Please design the strip under a floor robot's sprung bumper; it guides the bumper and works its switches. Datum: robot's centre on the floor, y rearward, mm.

- Bumper: foot at z 19.7, out to radius 173.6, ending at y 6. Pilots for 2.2 screws at radius 170, 10, 38, 56 and 86 degrees each side of the nose.
- Chassis plate: radius 163.5, z 20 to 22, with a tab 16 wide at the nose, out to y -168.3. Its nose slot, 3.7 wide, guides 3 of rearward travel from y -164.5 and 0.55 degrees of swing.
- Bottom cover: top at z 17.3.
- At x ±154.5: springs 7 across, z 23.3, push forward from y -29, held on shoulders 5.2 apart; switch levers at z 23.3 to 26.5, above plate holes 7.8 wide, must be pressed to y 3 at full travel.
- Sills of 20 slide along a 37 degree plane through y -173.5, z 20.4, then on to the cover's bevel at y -163.1, z 15.9.

Pushes reach 40 N. Yearly need: 50,000.

One ABS moulding can hold, guide and signal, so the strip is a 2 mm arc with everything else standing on it. It opens straight up and down in the mould.

A 3.4 mm pin runs in the nose slot and lets the bumper slide and swing. Three tongues reach in to radius 161, between chassis plate and bottom cover, and keep the bumper from lifting or sagging. Lugs 3 mm thick rise through the plate at each flank: 2.4 wide for the spring, which leaves 1.4 a side for the swing, and 4 wide for the switch. The spring lugs have sloped tops that lift the springs off their shoulders as the strip goes on.

The nose is cut to the 37 degree plane. A skid 8 mm wide continues it down to z 15.3, below the start of the cover's bevel, so a sill's edge passes across. The two screws beside it are sunk by 1 mm. Only 1 mm remains under their heads, so the strip relies there on the bumper it is screwed to.

The model, in build123d:

```python
"""Bumper strip."""

import math
from build123d import *

DRAFT = 0.6
SCREWS = {2.2: (4.2, 1.8, 1.75, 2.5), 2.9: (5.5, 2.4, 2.3, 3.3), 2: (4, 1.6, 2, 2.3), 2.5: (5, 2.1, 2.5, 2.8)}  # size: head, its height, pilot, clearance
BODY_R = 174
SKIRT_Z = 19.7
BUMPER_END = 6
STRIP_R = 166.5
STRIP_Z = 17.7
STRIP_SCREW_R, STRIP_SCREW_ANGLES = 170, (10, 38, 56, 86)  # from the front, each way
BUMPER_BEVEL = (-173.5, 20.4, 37)
SKID, NOSE_SCREW_SEAT = (4, -166.3, 15.3), 18.7  # half width, heel and sole of the skid that leads from one bevel to the other; the screws beside it are sunk
TONGUE_ANGLES = (0, 33, -33)
LUG_X = 154.5
SPRING_LUG_Y = -32
SWITCH_LUG_Y = -3
LUG = (2.4, 3)
NOSE_Y = -164.5
NOSE_PIN = 3.4
BUMPER_SPRING, BUMPER_SPRING_Z = (7, 0.5, 18), 23.3  # outside, wire, fitted length


def tan(angle):
    return math.tan(math.radians(angle))


def polar(r, angle, at=(0, 0)):
    return at[0] + r * math.cos(math.radians(angle)), at[1] + r * math.sin(math.radians(angle))


def rect(x0, x1, y0, y1, r=0):
    with BuildSketch() as sketch:
        with Locations(((x0 + x1) / 2, (y0 + y1) / 2)):
            Rectangle(abs(x1 - x0), abs(y1 - y0))
        if r:
            fillet(sketch.vertices(), r)
    return sketch.sketch


def oblong(w, h, r=0, at=(0, 0)):
    return rect(at[0] - w / 2, at[0] + w / 2, at[1] - h / 2, at[1] + h / 2, r)


def disc(d, *places):
    with BuildSketch() as sketch:
        with Locations(*(places or [(0, 0)])):
            Circle(d / 2)
    return sketch.sketch


def outline(*points, r=0):
    area = sum(a[0] * b[1] - a[1] * b[0] for a, b in zip(points, points[1:] + points[:1]))
    with BuildSketch() as sketch:
        Polygon(*(points if area > 0 else points[::-1]), align=None)
        if r:
            fillet(sketch.vertices(), r)
    return sketch.sketch


def both(sketch):
    """A sketch and its mirror image across x = 0."""
    return sketch + sketch.mirror(Plane.YZ)


def pad(profile, z0, z1, draft=DRAFT, on=Plane.XY, mode=Mode.ADD):
    """Extrudes a sketch from z0 to z1; it narrows on the way by the draft."""
    plane, way, solids = on.offset(z0), on.z_dir * (z1 - z0), []
    for face in profile.faces():
        solid = Solid.extrude(plane * face, way)
        if draft:
            sides = [f for f in solid.faces() if abs(f.normal_at().dot(on.z_dir)) < 0.5]
            solid = solid.draft(sides, Plane(plane.origin, z_dir=way), draft)
        solids.append(solid)
    add(solids, mode=mode)


def pocket(profile, z0, z1, draft=DRAFT, on=Plane.XY):
    pad(profile, z0, z1, draft, on, Mode.SUBTRACT)


def block(profile, z0, z1, on=Plane.XY):
    pad(profile, z0, z1, 0, on)


def pierce(profile, z0, z1, on=Plane.XY):
    pad(profile, z0, z1, 0, on, Mode.SUBTRACT)


def turned(*section, mode=Mode.ADD, start=0, arc=360, place=Location()):
    """Revolves a section of (radius, height) points about z."""
    face = (Plane.XZ * outline(*section)).faces()[0].rotate(Axis.Z, start)
    add(place * Solid.revolve(face, arc, Axis.Z), mode=mode)


def clearances(size, places, z0, z1, on=Plane.XY):
    pierce(disc(SCREWS[size][3], *places), z0, z1, on)


STRIP_SCREWS = [polar(STRIP_SCREW_R, s * a - 90) for a in STRIP_SCREW_ANGLES for s in (1, -1)]
LUG_TOP = BUMPER_SPRING_Z + BUMPER_SPRING[0] / 2 + 0.8


def bevel_nose(y, z, slope):
    """Takes away what lies under a plane that falls rearward across the nose."""
    low = z - 8 * tan(slope)
    pierce(outline((y - 2, z + 2 * tan(slope)), (y + 8, low), (y - 2, low)), -BODY_R, BODY_R, Plane.YZ)


with BuildPart() as strip:
    turned((STRIP_R, STRIP_Z), (BODY_R - 1.6, STRIP_Z), (BODY_R - 0.5, STRIP_Z + 1), (BODY_R - 0.5, SKIRT_Z), (STRIP_R, SKIRT_Z), start=90)
    pierce(rect(-200, 200, BUMPER_END, 200), STRIP_Z, SKIRT_Z)
    for angle in TONGUE_ANGLES:  # tongues that run between chassis and bottom cover
        block(Rot(Z=angle) * outline((-28, -STRIP_R), (0, -STRIP_R - 2), (28, -STRIP_R), (11, 5.5 - STRIP_R), (-11, 5.5 - STRIP_R)), STRIP_Z, SKIRT_Z)
    block(both(outline((LUG_X - 4, SPRING_LUG_Y - 2), (STRIP_R - 1, SPRING_LUG_Y - 2), (STRIP_R + 2, 3), (LUG_X - 4, 3))), STRIP_Z, SKIRT_Z)
    lug = lambda y, width, inset=0: both(oblong(width - 2 * inset, LUG[1] - 2 * inset, at=(LUG_X, y + LUG[1] / 2)))
    pad(lug(SWITCH_LUG_Y, 4) + lug(SPRING_LUG_Y, LUG[0]), SKIRT_Z, LUG_TOP - 0.8)  # lugs for the switches and the return springs
    pad(lug(SPRING_LUG_Y, LUG[0], 0.08), LUG_TOP - 0.8, LUG_TOP, 38)  # a lead-in that lifts the spring off its shoulders
    pad(disc(NOSE_PIN, (0, NOSE_Y)), SKIRT_Z, LUG_TOP)
    pad(rect(-SKID[0], SKID[0], 3 - BODY_R, SKID[1]), STRIP_Z, SKID[2], 2)
    bevel_nose(*BUMPER_BEVEL)
    pocket(disc(4.6, *STRIP_SCREWS[:2]), STRIP_Z, NOSE_SCREW_SEAT, 2)
    clearances(2.2, STRIP_SCREWS, STRIP_Z, SKIRT_Z)

result = strip.part
```
